A handling arm stands on a steel pipe column, and its slewing neck must come off for transport and service. This part closes the top of the column and takes the neck. One per machine, 60 a year.

Take the column's axis and top end as datum. The pipe is 158.75 mm outside with a 6.35 mm wall. The neck's own flange is 24 mm thick and has six 17.5 mm holes for M16 x 45 screws on a 192 mm circle. A 69.95 mm spigot projects 10 mm below it to centre the neck, and an air tube comes down through the spigot. Six 9.5 mm gussets under this part reach 34 mm out from the pipe, midway between the screws.

The arm's overturning moment here is 4.3 kN·m, from any direction.

With six screws on 192 mm, 4.3 kN·m pulls the most loaded one with 4 × 4,300 / (6 × 0.192) = 14.9 kN. That is 95 MPa on an M16.

I turn the flange from a slice of S235 bar, which welds readily to the pipe. It is 230 mm across and 24 mm thick. The M16 x 45 screws pass 24 mm of neck flange and leave 21 mm in this one, 1.3 times their diameter, so the holes are tapped straight into it and no nuts are needed under the flange.

The 230 mm rim leaves 11 mm of steel outside each thread and just covers the gussets. Inward, 8.6 mm remains between thread and pipe for the weld.

The 70 mm bore fits the spigot with 0.05 mm of play and goes right through, so the air tube passes too. Both edges of the bore are chamfered to lead the spigot in. Welding can shrink the bore by as much as that play and pull the top face out of flat, so I leave stock on both and finish them, to 70 mm and to 24 mm of thickness, after the pipe and gussets are welded on. Both are masked when the column is painted.

The part in CadQuery (millimetres):

```python
"""Column flange."""

import cadquery as cq

FLANGE_D = 230
FLANGE_T = 24
FLANGE_PCD = 192
FLANGE_SCREWS = 6
SPINDLE_FOOT = 70

flange = (
    cq.Workplane("XY")
    .circle(FLANGE_D / 2)
    .circle(SPINDLE_FOOT / 2)
    .extrude(FLANGE_T)
    .faces("<Z or >Z")
    .edges()
    .chamfer(1)
    .faces(">Z")
    .workplane(origin=(0, 0, 0))
    .polarArray(FLANGE_PCD / 2, 0, 360, FLANGE_SCREWS)
    .hole(16)
)

result = flange
```
